Two a year: the wheel body that carries a bought rubber tyre on a light indoor robot.

Take the tyre's middle plane as zero, outward positive, in mm. The tyre is 28 wide. Its bore is Ø28.1, stepping up to Ø30.1 over the last 1.5 at each side, and it is stretched on by hand. A fixed motor housing, Ø19.4, comes in from the inner side as far as +5. Next to it sits the driving hub: Ø20, with its face at +10.5, a Ø6.5 boss standing 3.7 out of that face, and two M2.5 threads 7 either side of the axis. The screws have Ø4.7 heads, 1.4 high, which shouldn't stand out.

The wheel carries 1.7 N and transmits up to 0.15 N m. Keep its mass down, and don't go wider than the tyre.

The motor housing fills the wheel from inside, so this is a barrel closed at the outer end only. I turn it from ABS bar, which is light and strong enough here: at full torque each screw passes 0.15 / 0.014 = 11 N.

The 21.5 mm bore clears the fixed housing by 1.05 mm all round and the hub by 0.75 mm. Outside, the tyre sits on a 29 mm seat, 0.9 mm larger than its bore, so it grips by stretch. Lips of 31 mm at both ends, each 1.5 mm wide, keep it from walking off sideways.

The outer end is a 3 mm disc that lies against the hub's face. Its 6.6 mm centre hole fits over the hub's boss and centres the wheel. Two counterbores, 5 mm wide and 1.5 mm deep, sink the screw heads and leave 1.5 mm of disc under them. The disc lies 0.5 mm inside the outer lip.

CAD program (CadQuery, mm):

```python
"""Rim. z = 0 is the middle of the tyre; the disc closes the outer end, and the motor reaches in from the other."""

import cadquery as cq

CLEAR = {2: 2.2, 2.5: 2.7, 3: 3.4}
LEAD_IN = 0.3
TYRE_W = 28
RIM_LIP, RIM_D, RIM_BORE, LIP_W, RIM_DISH, DISC_T = 31, 29, 21.5, 1.5, 0.5, 3
BOSS_D = 6.5
RIM_PILOT = BOSS_D + 0.1
WHEEL_SCREW_R = 7
WHEEL_CBORE = 5
WHEEL_CBORE_H = 1.5

half = TYRE_W / 2
rim = (
    cq.Workplane("XZ")
    .polyline(
        [
            (RIM_BORE / 2 + LEAD_IN, -half),
            (RIM_LIP / 2, -half),
            (RIM_LIP / 2, LIP_W - half),
            (RIM_D / 2, LIP_W - half),
            (RIM_D / 2, half - LIP_W),
            (RIM_LIP / 2, half - LIP_W),
            (RIM_LIP / 2, half),
            (RIM_D / 2 - RIM_DISH, half),
            (RIM_D / 2 - RIM_DISH, half - RIM_DISH),
            (RIM_PILOT / 2, half - RIM_DISH),
            (RIM_PILOT / 2, half - RIM_DISH - DISC_T),
            (RIM_BORE / 2, half - RIM_DISH - DISC_T),
            (RIM_BORE / 2, LEAD_IN - half),
        ]
    )
    .close()
    .revolve(360, (0, 0), (0, 1))
    .copyWorkplane(cq.Workplane("XY", origin=(0, 0, half - RIM_DISH)))
    .pushPoints([(0, -WHEEL_SCREW_R), (0, WHEEL_SCREW_R)])
    .cboreHole(CLEAR[2.5], WHEEL_CBORE, WHEEL_CBORE_H)
)

result = rim
```
